- Holds the fixed end of a caliper's adjusting screw on one leg. The screw must swing 37° relative to the leg but not spin.
- Datum: the leg's back face, at the post's axis.
- In the leg: a blind hole 4.0 mm in diameter and 3.9 mm deep.
- A 1.5 mm pin crosses the leg 2 mm below the datum, its axis 2.3 mm from the post's. It has to keep the post in.
- Above the leg: an M3.5 × 0.6 screw crosses the post's axis 4 mm above the datum. Thread locker keeps it from turning in the post.
- A neighbouring post, 7 mm in diameter, comes as close as 10 mm between axes.
- Pull along the screw: about 30 N in use, 400 N if overtightened.
- Journal greased at assembly, thread kept free of grease; 2,000 a year.

This is a small swivel: a head for the screw on a journal for the leg. It is turned from free-cutting steel, grooved, cross-drilled, tapped and blackened.

The head is 7 mm in diameter, giving the screw two diameters of thread, and 7.5 mm high, leaving 1.75 mm of metal above the thread. It clears the neighbouring post by 3 mm.

The journal is 3.9 mm in diameter and 3.7 mm long, so it turns freely and doesn't touch the hole's floor. Its groove is 3 mm in diameter and 1.6 mm wide. The pin reaches 0.4 mm into it and stops the post lifting out without stopping it turning.

The groove is the weak place. If the journal alone takes 400 N, its end carries 400 × 4 ÷ 3.4 = 470 N. The neck then sees 470 N × 2.2 mm ÷ 2.65 mm³ ≈ 390 MPa, about yield. That overload needs a test.

CAD program (OpenSCAD, mm):

```openscad
// Anchor post.

$fn = 96;

EDGE = 0.3;  // chamfer on turned pieces
POST_HOLE = 4;  // a blind hole in the leg's back
POST_DEPTH = 3.9;
THREAD_D = 3.5;
POST_D = 7;  // a post's head behind the leg
POST_H = 7.5;
POST_AXIS = 4;  // the height of its cross hole
POST_PLAY = 0.1;
GROOVE_D = 3;
PIN_D = 1.5;
PIN_DEPTH = 2;  // under the leg's back
JOURNAL_D = POST_HOLE - POST_PLAY;
JOURNAL_L = POST_DEPTH - 2 * POST_PLAY;
GROOVE_W = PIN_D + POST_PLAY;
cross_hole = THREAD_D;

// journal, groove and head, turned in one piece
module turned() {
    rotate_extrude()
        polygon([
            [0, -JOURNAL_L],
            [JOURNAL_D / 2 - EDGE, -JOURNAL_L],
            [JOURNAL_D / 2, -JOURNAL_L + EDGE],
            [JOURNAL_D / 2, -PIN_DEPTH - GROOVE_W / 2],
            [GROOVE_D / 2, -PIN_DEPTH - GROOVE_W / 2],
            [GROOVE_D / 2, -PIN_DEPTH + GROOVE_W / 2],
            [JOURNAL_D / 2, -PIN_DEPTH + GROOVE_W / 2],
            [JOURNAL_D / 2, 0],
            [POST_D / 2, 0],
            [POST_D / 2, POST_H - EDGE],
            [POST_D / 2 - EDGE, POST_H],
            [0, POST_H]
        ]);
}

module cross() {
    translate([0, 0, POST_AXIS])
        rotate([0, 90, 0])
            cylinder(d = cross_hole, h = 2 * POST_D, center = true);
}

module post() {
    difference() {
        turned();
        cross();
    }
}

post();
```
